The nose of a two-wheeled robot car rides on a loose steel ball of 11 mm, and this piece holds the ball to the car. It fixes under a flat deck that has two 4.1 mm holes, 8 mm to either side of the ball's centre line; the floor is 16.25 mm below that deck, screw heads leave 26 mm of width, and a sensor board begins 9 mm behind the centre line. The ball must roll in any direction under up to 2 N on smooth floors, without oil, carry 20 N at rest when a pupil presses on the car, meet a 1 in 10 ramp freely, stay in when the car is lifted, and push in by hand. Build rate: 3,000 cars a year, one each.

The ball slides dry in its holder, so the material is acetal, which has low friction on steel and is springy enough for a snap fit.

A small seat on a bridge takes the load at the top of the ball, 20 N on 9 mm² or 2.2 MPa, and four prongs guide its sides with 0.12 mm of play. Their lips close to a radius of 5.15 mm, so each gives way by 0.35 mm as the ball enters. Over 10 mm of prong, 2.1 mm thick at the root but curved, so that the section is 2.4 mm deep, that strains the root by about 1.3 %.

The prongs end 1.85 mm above the floor. At the foot of the ramp the ground has risen by only 0.7 mm where they reach farthest forward.

The lips are undercut. Openings through the base, on both sides of the bridge, let two pillars of the mould form them without slides. The base is 3 mm thick, with 4.1 mm holes for push rivets.

The model, in FreeCAD:

```python
"""Caster cage."""

import math
import FreeCAD as App
import Part
from FreeCAD import Vector

SHEET = 3  # cast acrylic
RIVET_HOLE = 4.1
DRAFT = 0.6  # degrees, on moulded walls
TYRE_R = 33
CASE_H = 22.5
LONG_POST = 25
DECK_Z = TYRE_R + CASE_H / 2
LOWER_Z = DECK_Z - LONG_POST - SHEET
RIVET_X = 8
BALL_D, BALL_PLAY, BALL_LIP = 11, 0.12, 0.35
CAGE_W, CAGE_L, CAGE_T, PRONG_R, PRONG_END, PRONG_GAP, PRONG_FROM, BRIDGE_W = 23, 15, 3, 8.1, -14.4, 6.2, 32, 4

ORIGIN = Vector(0, 0, 0)
X_DIR, Y_DIR, Z_DIR = Vector(1, 0, 0), Vector(0, 1, 0), Vector(0, 0, 1)


def both(x, y):
    return [(x, y), (-x, y)]


def polar(r, angle):
    return (r * math.cos(angle), r * math.sin(angle))


def polygon(*points):
    return Part.Face(Part.makePolygon([Vector(*p) for p in points + points[:1]]))


def turned(*points):
    """A round piece, from the corners (r, z) of its section."""
    return polygon(*[(r, 0, z) for r, z in points]).revolve(ORIGIN, Z_DIR, 360)


BALL_Z = BALL_D / 2 - LOWER_Z
SOCKET_R, LIP_R = BALL_D / 2 + BALL_PLAY, BALL_D / 2 - BALL_LIP
LIP_Z = BALL_Z - math.sqrt(SOCKET_R**2 - LIP_R**2)


def cage_windows():
    """The room above the prongs' lips, open through the base on both sides of the bridge."""
    lip, equator = Vector(LIP_R, 0, LIP_Z), Vector(SOCKET_R, 0, BALL_Z)
    r, z = polar(SOCKET_R, -math.acos(LIP_R / SOCKET_R) / 2)
    walls = Part.makePolygon([lip, Vector(0, 0, LIP_Z), ORIGIN, Vector(SOCKET_R + 0.5, 0, 0), equator])
    socket = Part.Arc(equator, Vector(r, 0, BALL_Z + z), lip).toShape()
    room = Part.Face(Part.Wire(walls.Edges + [socket])).revolve(ORIGIN, Z_DIR, 360)
    bridge = polygon(
        (-BALL_D, BRIDGE_W / 2, 0),
        (-BALL_D, -BRIDGE_W / 2, 0),
        (-BALL_D, -BRIDGE_W / 2 - 0.6, LIP_Z),
        (-BALL_D, BRIDGE_W / 2 + 0.6, LIP_Z),
    ).extrude(Vector(2 * BALL_D, 0, 0))
    return room.cut(bridge)


windows, edge = cage_windows(), math.radians(PRONG_FROM)

# both side walls of a prong lean inwards by the draft on the way down
prong_h = -PRONG_END - CAGE_T
lean = prong_h * math.tan(math.radians(DRAFT))
prong = polygon(
    (PRONG_GAP / 2, PRONG_GAP / 2 * math.tan(edge), -CAGE_T),
    (*polar(2 * PRONG_R, edge), -CAGE_T),
    (PRONG_GAP / 2, 2 * PRONG_R, -CAGE_T),
).extrude(Vector(lean, lean * (math.tan(edge) + 1 / math.cos(edge)), -prong_h))
prong = prong.common(turned((LIP_R, -CAGE_T), (LIP_R, LIP_Z - 0.2), (LIP_R + 0.8, PRONG_END), (PRONG_R - 0.8, PRONG_END), (PRONG_R - 0.15, PRONG_END + 0.8), (PRONG_R, -CAGE_T)))
prongs = [prong, prong.mirror(ORIGIN, Y_DIR)]
prongs += [p.mirror(ORIGIN, X_DIR) for p in prongs]

cage = Part.makeBox(CAGE_W, CAGE_L, CAGE_T, Vector(-CAGE_W / 2, -CAGE_L / 2, -CAGE_T))
cage = cage.makeFillet(1.5, [e for e in cage.Edges if e.BoundBox.ZLength > CAGE_T / 2])
for y in (-CAGE_L / 2 - 1, CAGE_L / 2 + 1):
    cage = cage.cut(Part.makeCylinder(1.5, CAGE_T, Vector(0, y, -CAGE_T)))
# the ball bears on this seat
seat = Part.makeCone(BRIDGE_W / 2, BRIDGE_W / 2 + 0.1, 3, Vector(0, 0, -CAGE_T - 3))
cage = cage.multiFuse(prongs + [seat]).removeSplitter()

ball = Part.makeSphere(SOCKET_R - 0.02)
ball.rotate(ORIGIN, X_DIR, 90)
ball.translate(Vector(0, 0, BALL_Z))
cage = cage.cut(ball)
for window in windows.Solids:
    cage = cage.cut(window)
cage = cage.cut(Part.makeCylinder(1.05, 7, Vector(0, 0, -7)))
for x, y in both(RIVET_X, 0):
    cage = cage.cut(Part.makeCylinder(RIVET_HOLE / 2, CAGE_T, Vector(x, y, -CAGE_T)))

result = cage.removeSplitter()
Part.show(result)
```
